Users turn this collar to set a pipette, and push it down 2 mm to lock the setting. Heights are from its foot when raised; mm.

- Below: a drive neck, 7.2 across, ends at 7.3. Two opposite keyways, 2 wide, 1 deep.
- Inside: the button's stem, 11.4 across, with keyways square to those, 3.4 wide, 1.3 deep. It slides down onto the neck's end.
- Two sprung fingers, front and back: beads at radius 6.75 with square undersides at height 6.3 (8.3 when down). They must hold both positions and stop it from pulling out.
- Four fixed dogs, 1.6 wide, 1.7 high, bevelled 0.5 on both sides of the top, radius 5.8 to 7.4, tops 0.3 below the foot, on a 36° grid. All ten settings must lock, with the neck's keyways 18° off that grid.
- Housing: bore 15.3; recess 21.3 across from height 28.5.
- The button comes down to 35.6.
- Gloved fingers, 40 N·mm, steam at 121 °C.
- 50,000 a year.

The collar slides on three neighbours and must not stick after steam, so it is PVDF, which is slippery and takes up hardly any water. It is injection moulded, with two jaws for the outside grooves.

The tube is 14.8 mm across. Two grooves of 6.7 mm radius lie 2 mm apart, with a 7.1 mm ridge between them that bends the fingers 0.35 mm. The lower groove has a square floor, which meets the beads over 0.65 mm and ends the pull. The wall left behind the grooves is about 0.9 mm.

Ten notches cut the foot, one per setting. Their mouths are flared, so the dogs find them from about 9° off.

A hub with two keys grips the drive neck. It ends at 6.8 mm, 0.5 mm under the neck's end, so the stem lands on the neck and not on the collar. Two long keys above turn the stem.

The fluted rim is 20.5 mm wide and ends at 34.6 mm, 1 mm below the button.

The part in build123d (millimetres):

```python
"""Lock collar."""

from math import radians, tan
from build123d import *

DRAFT = 0.6
SLOPE = tan(radians(DRAFT))
STROKE = 16
BLOW_OUT = 3
CLICKS = 10
LOCK_LIFT = 2
STEM_D = 11.4
STEM_LOW = 110
KEY_W, KEY_DEPTH, KEY_TURN = 3.4, 1.3, 18
COLLAR_D, RIM_D, RIM_LOW, RIM_T, RIM_FLUTES = 14.8, 20.5, 114.5, 3.8, 8
DECK = 56.5
NECK_R = 3.6
SPLINE_W = 2
SPLINE_DEPTH = 1
END_FLOAT = 0.3
GEAR_T = 2.2
JOURNAL = 1.5
WHEEL_PITCH = 6.5
CARRY_T = 1.3
HUB_TOP = WHEEL_PITCH - CARRY_T
DRUM_LOW, DRIVE_TOP = DECK + JOURNAL + GEAR_T, STEM_LOW - STROKE - BLOW_OUT
BRIDGE, BRIDGE_T = DRUM_LOW + 2 * WHEEL_PITCH + HUB_TOP + END_FLOAT, 3
BRIDGE_TOP = BRIDGE + BRIDGE_T
COLLAR_LOW = BRIDGE_TOP + LOCK_LIFT
DETENT_H, GROOVE_R, RIDGE_R = 90, 6.7, 7.1
DOG_W = 1.6
DOG_H = LOCK_LIFT - 0.3
DOG_POINT = 0.5
COLLAR_FLOOR, COLLAR_HUB = 3.2, DRIVE_TOP - COLLAR_LOW - 0.5
UP = (Align.CENTER, Align.CENTER, Align.MIN)


def level(h):
    return Plane.XY.offset(h)


def spin(*points, mode=Mode.ADD):
    """Revolves a polygon of (radius, height) about z."""
    with BuildSketch(Plane.XZ) as section:
        Polygon(*points, align=None)
    revolve(section.sketch, Axis.Z, mode=mode)


def post(at, d, h0, h1, mode=Mode.ADD):
    """A drafted pin or hole, d across at h0 and narrowing toward h1."""
    with Locations(Plane((*tuple(at)[:2], h0), z_dir=(0, 0, h1 - h0))):
        Cone(d / 2, d / 2 - SLOPE * abs(h1 - h0), abs(h1 - h0), align=UP, mode=mode)


def keyed(r, width, root):
    """A circle less two opposite keys, which reach in to the root along y."""
    with BuildSketch() as section:
        Circle(r)
        with GridLocations(0, 2 * r, 1, 2):
            Rectangle(width, 2 * (r - root), mode=Mode.SUBTRACT)
    return section.face()


r, rim, top = COLLAR_D / 2, RIM_LOW - COLLAR_LOW, RIM_LOW + RIM_T - COLLAR_LOW
free, locked, half = DETENT_H - COLLAR_LOW, DETENT_H - BRIDGE_TOP, DOG_W / 2 + 0.1
with BuildPart() as collar:
    with BuildSketch(mode=Mode.PRIVATE) as grip_rim:
        Circle(RIM_D / 2)
        with PolarLocations(RIM_D / 2 + 11.3, RIM_FLUTES):
            Circle(12, mode=Mode.SUBTRACT)
        fillet(grip_rim.vertices(), 2)
    loft([level(rim) * grip_rim.face(), level(top) * grip_rim.face().scale(0.99)])
    spin((RIM_D / 2 + 1, top - 1.5), (RIM_D / 2 + 1, top), (r, top), mode=Mode.SUBTRACT)
    # Two grooves for the bridge's fingers, with a low ridge between them and a square floor as the stop
    spin((0, 0), (GROOVE_R, 0), (r, 1), (r, free), (GROOVE_R, free), (GROOVE_R, free + 0.4), (RIDGE_R, free + 1.1), (RIDGE_R, locked - 0.7),
         (GROOVE_R, locked), (GROOVE_R, locked + 0.5), (r, locked + 1.7), (r, rim), (0, rim))
    bore = keyed(STEM_D / 2 + 0.07, KEY_W - 0.15, STEM_D / 2 - KEY_DEPTH + 0.07)
    extrude(level(COLLAR_FLOOR) * bore, top - COLLAR_FLOOR, taper=-0.5, mode=Mode.SUBTRACT)
    post((0, 0), 2 * NECK_R + 2.5, COLLAR_FLOOR, COLLAR_HUB)  # hub, keyed on the drive sleeve
    splines = Rot(Z=90) * keyed(NECK_R + 0.02, SPLINE_W - 0.05, NECK_R - SPLINE_DEPTH + 0.1)
    extrude(level(COLLAR_HUB) * splines, -COLLAR_HUB, taper=-0.5, mode=Mode.SUBTRACT)
    with BuildSketch(*[Rot(Z=360 / CLICKS * k - KEY_TURN) * Plane.YZ.offset(5.3).location for k in range(CLICKS)]):  # flared notches for the dogs
        Polygon((0, 0), (half + DOG_POINT, 0), (half, DOG_POINT), (half, DOG_H + 0.2), (0, DOG_H + 0.2), align=None)
        mirror(about=Plane.YZ)
    extrude(amount=3, mode=Mode.SUBTRACT)

result = collar.part
```
